- Positions and insulates the four pins of a 240 V, 60 A plug.
- Datum: front face z = 0, z toward the cable; 90° is up.
- Housing: 61.4 mm throat up to a ledge at z = 3. A tooth on the ledge at 90°, 3 mm wide and 2 mm high, spans radii 31.7 to 34.7 mm.
- Behind, eight ribs stop the part at z = 17, from 32.7 mm radius outward. An O-ring of 71 mm bore surrounds it.
- Pins on a 36.5 mm circle: 10 mm at 270°, 8 mm at 0°, 90° and 180°. Their 15 mm heads start at z = 3 and have a flat 6.5 mm from the pin's axis, which must face outward.
- A cap lands at z = 14. It has 3.75 mm holes at 45° and 225° on 23.5 mm radius, and a central 3.5 mm tapping screw that reaches 10.5 mm further forward.
- Mating pushes or pulls the four pins with 275 N together.
- 10,000 a year.

Four pin heads need insulation, exact places and a fixed angle, and one PA6-GF30 V0 moulding gives all three in a straight pull.

A 3 mm floor carries the heads when the plug is pulled out. Each head stands in a sleeve with a matching flat, so it cannot turn while its terminal is tightened. Walls 1.6 mm thick cross between the poles.

When the plug is pushed in, the cap pulls on the central post. The post is 7.2 mm across at its top, which leaves about 31 mm² round the screw: 275 / 31 = 9 MPa. The load leaves through a rim 70 mm across that ends at z = 16.7 mm, with 0.3 mm of play to the ribs.

Two dowels, 3.6 mm across where the cap lands, stop it from turning. A notch 3.15 mm wide takes the housing's tooth.

CAD program (FreeCAD, mm):

```python
"""Contact carrier."""

from math import radians, sin, sqrt, tan

import FreeCAD as App
import Part
from FreeCAD import Vector

DRAFT = 0.6
RIB_DRAFT = 1
WALL, PLATE, PLAY = 3, 2.5, 0.15
PIN_CIRCLE = 36.5
PHASE_D = 8
EARTH_D = 10
EARTH_AT = 270
SHROUD_BORE = 62.8
SHROUD_L = 66
COLLAR_L = 17
CARRIER_D = 70
CARRIER_H = COLLAR_L - 2 * PLAY
TOOTH_W, TOOTH_H, TOOTH_R = 3, 2, 33.2  # a tooth of the housing sets the earth's clock position
HEAD_D = 15
HEAD_FLAT = 6.5
SLEEVE_WALL = 1.8
POST_H = 14
DOWEL_D, DOWEL_R, DOWEL_L = 3.6, 23.5, 4  # two dowels keep the cap from turning and cocking the pins

ORIGIN, Z_AXIS = Vector(0, 0, 0), Vector(0, 0, 1)
POLES = [EARTH_AT + 90 * i for i in range(4)]


def lean(length, angle=DRAFT):
    return length * tan(radians(angle))


def spin(points):
    """Revolves an outline of (r, z) or (r, z, corner radius) about z."""
    outline = [Vector(p[0], 0, p[1]) for p in points]
    edges = []
    last = outline[-1]
    for i, corner in enumerate(outline):
        if len(points[i]) == 2:
            edges.append(Part.LineSegment(last, corner).toShape())
            last = corner
            continue
        radius = points[i][2]
        back = (outline[i - 1] - corner).normalize()
        ahead = (outline[i + 1] - corner).normalize()
        half = back.getAngle(ahead) / 2
        start = corner + back * (radius / tan(half))
        end = corner + ahead * (radius / tan(half))
        middle = corner + (back + ahead).normalize() * (radius / sin(half) - radius)
        edges.append(Part.LineSegment(last, start).toShape())
        edges.append(Part.Arc(start, middle, end).toShape())
        last = end
    return Part.Face(Part.Wire(edges)).revolve(ORIGIN, Z_AXIS, 360)


def peg(d, root, tip):
    """A drafted boss or core pin along z, d across at its root."""
    length = abs(tip - root)
    direction = Vector(0, 0, 1 if tip > root else -1)
    return Part.makeCone(d / 2, d / 2 - lean(length), length, Vector(0, 0, root), direction)


def place(shape, radius, angle):
    return shape.translated(Vector(radius, 0, 0)).rotated(ORIGIN, Z_AXIS, angle)


def head_outline(z, grow):
    radius, flat = HEAD_D / 2 + grow, HEAD_FLAT + grow
    y = sqrt(radius**2 - flat**2)
    start, end = Vector(flat, -y, z), Vector(flat, y, z)
    arc = Part.Arc(start, Vector(-radius, 0, z), end).toShape()
    return Part.Wire([arc, Part.LineSegment(end, start).toShape()])


def heads(low, high):
    """Four head outlines from WALL to top, grown by low at the foot and by high at the top."""
    head = Part.makeLoft([head_outline(WALL, low), head_outline(top, high)], True, True)
    return [place(head, PIN_CIRCLE / 2, angle) for angle in POLES]


r, rim, top, shelf = SHROUD_BORE / 2 - lean(SHROUD_L) - PLAY, CARRIER_D / 2, POST_H - 1, 2 * WALL + 0.3
carrier = spin([(0, 0), (r - 0.1, 0, 0.5), (r, WALL), (rim - lean(CARRIER_H, RIB_DRAFT), WALL, 0.5), (rim, CARRIER_H), (rim - 1.8, CARRIER_H), (rim - 2.3, shelf, 0.3),
                (r - 1.5, shelf, 0.5), (r - 2.5, WALL), (0, WALL)])
notch_w, notch_l = TOOTH_W + PLAY, TOOTH_W + 4 * PLAY
carrier = carrier.cut(
    Part.makeBox(notch_w, notch_l, TOOTH_H + PLAY, Vector(-notch_w / 2, TOOTH_R + PLAY - notch_l / 2, WALL))
)
for head in heads(PLAY + SLEEVE_WALL + lean(top - WALL, RIB_DRAFT), PLAY + SLEEVE_WALL):
    carrier = carrier.fuse(head)

x, y = (CARRIER_D - 2) / 2, 1.6 / 2
slope = lean(top - WALL - 1, RIB_DRAFT)
rib = Part.makeWedge(-x, WALL, -y, -y + slope, -x + slope, x, top - 1, y, y - slope, x - slope)
rib = rib.rotated(ORIGIN, Vector(1, 0, 0), 90)
for angle in (45, 135):  # walls between the poles
    carrier = carrier.fuse(rib.rotated(ORIGIN, Z_AXIS, angle))
for head in heads(PLAY, PLAY + lean(top - WALL, RIB_DRAFT)):
    carrier = carrier.cut(head)

dowel = peg(DOWEL_D + 2 * lean(POST_H - WALL), WALL, POST_H + DOWEL_L)
for angle in (45, 225):
    carrier = carrier.fuse(place(dowel, DOWEL_R, angle))
carrier = carrier.fuse(peg(7.4, WALL, POST_H))
carrier = carrier.cut(peg(2.9, POST_H, PLATE))
for angle, d in zip(POLES, (EARTH_D, PHASE_D, PHASE_D, PHASE_D)):
    hole = Part.makeCone(d / 2 + PLAY, d / 2 + 0.5, WALL)
    carrier = carrier.cut(place(hole, PIN_CIRCLE / 2, angle))

result = carrier.removeSplitter()
Part.show(result)
```
